Round parts are welded while they turn on a fixture post. This piece slips over the post and gives the part its seat; another part may need another seat.

Heights are from the post's 55 mm shoulder:
- Post: 24.97 mm diameter up to 46 mm, then a 14 mm locating pin up to 77 mm.
- The part needs 30 mm of the pin above its seat.
- Smallest seam with the torch upright: 70 mm diameter, with the arc above the seat's level.
- Load: 2,360 N down, and 86 N m of tipping at loading.
- 350 A of welding current passes from the part to the post.
- The piece must be changed by hand, without tools, and nothing may stand above the seat.
- Spatter and daily wear from parts.
- One per machine, 12 a year.

Thirty millimetres of pin above the seat puts the seat at 47 mm, which also hides the post's step 1 mm below it. The piece is round throughout, so I turn it from C45, which wears better under daily loading than mild steel.

The seat is 70 mm across, so its edge lies right under the smallest upright seam, with no margin. A part with so small a seam close above the seat needs a piece with a narrower one. Below it the body widens to 100 mm for its lowest 24 mm. The 25 mm bore slides on the post with 0.03 mm of play over 46 mm, so the post takes the tipping.

A single M8 thread through the side takes a thumb screw, which holds the piece and presses it to the post for the current. I put it 36 mm up: a 16 mm knob then stays 3 mm below the seat and 4 mm above the wide part. The wall gives it 22.5 mm of thread.

The part in build123d (millimetres):

```python
"""Fixture nest. Levels are heights above the floor, with the post's shoulder at 1010; the solid itself has z = 0 there."""

import math
from collections import defaultdict, namedtuple
from build123d import *

LEFT = (-1, 0, 0)
Round = namedtuple("Round", "start outside inside", defaults=[()])  # steps of (diameter, level at which it ends)
PITCH = {4: 0.7, 5: 0.8, 6: 1, 8: 1.25, 10: 1.5, 12: 1.75, 16: 2}
CHAMFER = 0.5
NEST = Round(1010, [(100, 1034), (70, 1057)], [(25, 1057)])
NEST_SCREW_Z = 1046
Drilled = namedtuple("Drilled", "at along d depth through tap tap_depth pitch ream countersink")
DRILLED = defaultdict(list)  # each piece's drilled holes, in its own coordinates
DRILL_POINT = 0.3  # height of a 118 degree point, in diameters


def hole(at, along, d, depth, through=True, tap=False, ream=False, pitch=None, countersink=0):
    """A drilled, reamed or tapped hole of finished size d. A blind thread is drilled two pitches deeper; a reamed hole has a lead-in."""
    at, along = (tuple(round(v, 4) + 0 for v in p) for p in (at, along))
    pitch = (pitch or PITCH[d]) if tap else 0
    depth, countersink = round(depth, 2), round(d + 2 * CHAMFER, 2) if ream else countersink
    return Drilled(at, along, d - pitch, depth + (0 if through else 2 * pitch), through, d if tap else 0, depth if tap else 0, pitch, ream, countersink)


def drill(name, *holes):
    """Cuts holes in the piece that is being built."""
    tools = []
    for h in holes:
        mouth, lead = (h.tap or h.d) / 2, 1
        if h.countersink:
            outline = [(0, -lead), (h.countersink / 2 + lead, -lead), (mouth, h.countersink / 2 - mouth)]
        else:
            outline = [(0, -lead), (mouth, -lead)]
        if h.through:
            outline += [(mouth, h.depth + lead), (0, h.depth + lead)]
        else:
            outline += [(mouth, h.tap_depth), (h.d / 2, h.tap_depth)] if h.tap else []
            outline += [(h.d / 2, h.depth), (0, h.depth + DRILL_POINT * h.d)]
        section = Face(Wire.make_polygon([(r, 0, z) for r, z in outline]))
        tools.append(Plane(h.at, z_dir=h.along).location * Solid.revolve(section, 360, Axis.Z))
        if h not in DRILLED[name]:
            DRILLED[name].append(h)
    add(tools, mode=Mode.SUBTRACT)


def half_section(*points):
    """The outline (radius, z) of a round piece, to be revolved about z."""
    with BuildSketch(Plane.XZ) as sketch:
        Polygon(*points, align=None)
    return sketch.sketch


def is_relief(steps, k):
    return 0 < k < len(steps) - 1 and steps[k][0] < min(steps[k - 1][0], steps[k + 1][0]) and steps[k][1] - steps[k - 1][1] <= 4


def is_groove(steps, k):
    return is_relief([(-d, end) for d, end in steps], k)


def contour(start, steps, inside=False):
    """Points (radius, z) along turned steps, with a chamfer on each standing edge; those at a thread's relief and a circlip's groove stay square."""
    sign, points = -1 if inside else 1, []
    for k, (d, end) in enumerate(steps):
        levels = (steps[k - 1][1] - start if k else 0, end - start)
        for z, way in zip(levels, (1, -1)):
            other = k - way
            drop = sign * (d - steps[other][0]) / 2 if 0 <= other < len(steps) else math.inf
            square = d == 0 or drop <= CHAMFER or (is_groove(steps, other) if inside else is_relief(steps, other) and d < steps[other - way][0])
            points += [(d / 2, z)] if square else [(d / 2 - sign * CHAMFER, z), (d / 2, z + way * CHAMFER)][::way]
    return points


def turned_section(shape):
    bore = shape.inside or [(0, shape.outside[-1][1])]
    return half_section(*contour(shape.start, shape.outside), *contour(shape.start, bore, inside=True)[::-1])


hub, bore = NEST.outside[1][0], NEST.inside[0][0]
with BuildPart() as part:
    revolve(turned_section(NEST), Axis.Z)
    drill("Fixture nest", hole((hub / 2, 0, NEST_SCREW_Z - NEST.start), LEFT, 8, (hub - bore) / 2, tap=True))

result = part.part
```
